The drone's canopy is held down by a rubber ring on each flank. We need the lower hook for that ring, fixed to the frame; 40 a year.

Datum is the outer edge of the canopy's rim. The frame's underside lies 7 mm above it and offers two 3.4 mm holes, 20 mm inboard and 12 mm apart along the rim. The flank leans inward by 6° going up. The ring's upper knob sits on it 56 mm above the rim and holds the cord's centre 5 mm outside the flank. The ring has a 36 mm bore and a 2.5 mm cord. Stretched, it pulls up with roughly 10 N.

The canopy must lift straight off once the ring is unhooked. Outdoors, -20 to +50 °C, sun and rain.

The hook has to start under the frame, pass below the rim and reach outside it, so it is a stepped block. Its foot is 19 x 22 mm against the frame, and its arm passes 0.6 mm under the rim, which leaves the canopy free to lift.

Outside, a horn 17.5 mm wide and 6 mm high carries the ring. It leans with the flank, so the cord runs parallel to the canopy. A 2.5 mm lip stands 2 mm or more proud of the horn all round and keeps the cord on.

ASA stands sun and frost, and printing needs no tool for 40 pieces. It is printed on its side, so the ring's pull runs along the layers and does not peel them apart. Two 2.3 mm pilot holes, 8 mm deep, take 2.9 mm tapping screws from above.

The model, in build123d:

```python
"""Loop anchor. Reaches out under the canopy's rim, and takes the rubber loop in the groove of its horn.

Drawn in its place on the drone: x points outward, z up, and the rim's outer edge lies at x = 139, z = 298.
"""

import math
from build123d import *

CORNERS = [(1, 1), (-1, 1), (-1, -1), (1, -1)]
PILOT_29 = 2.3
RIM_Z = 298
FLANK_X, FLANK_LEAN = 139, 6
KNOB_Z = 354
KNOB_NECK = 6
LOOP_CORD, LOOP_STANDOFF, LOOP_SPREAD = 2.5, 5, 20
LOWER_T = 1.2
BELLY_T = 0.8
LOWER_TOP = 307
LOWER_Z = LOWER_TOP - LOWER_T
BELLY_Z = LOWER_Z - BELLY_T
ANCHOR_X, ANCHOR_SCREW_Y = 119, 6
DOWN = (Align.CENTER, Align.CENTER, Align.MAX)


def four(x, y, centre=(0, 0)):
    """A point and its mirror images in both axes."""
    return list(dict.fromkeys((centre[0] + sx * x, centre[1] + sy * y) for sx, sy in CORNERS))


def flank_x(z):
    return FLANK_X - (z - RIM_Z) * math.tan(math.radians(FLANK_LEAN))


def on_flank(y, z):
    """A frame on the outside of the +x flank: z points outward, x down the slope."""
    return Pos(flank_x(z), y, z) * Rot(0, 90 - FLANK_LEAN, 0)


ANCHOR_HOLES = four(ANCHOR_X, ANCHOR_SCREW_Y)


def outline(points, radius=0):
    """A polygon with its corners rounded."""
    with BuildSketch() as shape:
        turn = sum(a[0] * b[1] - a[1] * b[0] for a, b in zip(points, points[1:] + points[:1]))
        Polygon(*(points if turn > 0 else points[::-1]), align=None)
        if radius:
            fillet(shape.vertices(), radius)
    return shape.sketch


LOOP_DROP = (KNOB_Z - RIM_Z + 6) / math.cos(math.radians(FLANK_LEAN))  # knob to the anchor's horn, along the flank

horn = Plane(on_flank(0, KNOB_Z) * Pos(LOOP_DROP, 0, 0))
with BuildPart() as anchor:
    with BuildSketch(Plane.XZ):
        inner, low, under_rim = ANCHOR_X - 6, RIM_Z - 9, RIM_Z - 0.6
        add(outline([(inner, BELLY_Z), (inner, low + 6), (inner + 6, low), (FLANK_X + 1, low), (FLANK_X + 1, under_rim), (FLANK_X - 7, under_rim), (FLANK_X - 7, BELLY_Z)]))
    extrude(amount=LOOP_SPREAD / 2 + 1, both=True)
    with BuildSketch(horn.offset(-2)):
        SlotOverall(LOOP_SPREAD - LOOP_CORD, KNOB_NECK, rotation=90)
    extrude(amount=LOOP_STANDOFF + 4)
    with BuildSketch(horn.offset(LOOP_STANDOFF + 2)):  # lip
        SlotOverall(LOOP_SPREAD + 2, KNOB_NECK + 4, rotation=90)
    extrude(amount=2.5)
    with Locations(*[(x, y, BELLY_Z) for x, y in ANCHOR_HOLES if x > 0]):
        Cylinder(PILOT_29 / 2, 8, align=DOWN, mode=Mode.SUBTRACT)

result = anchor.part
```
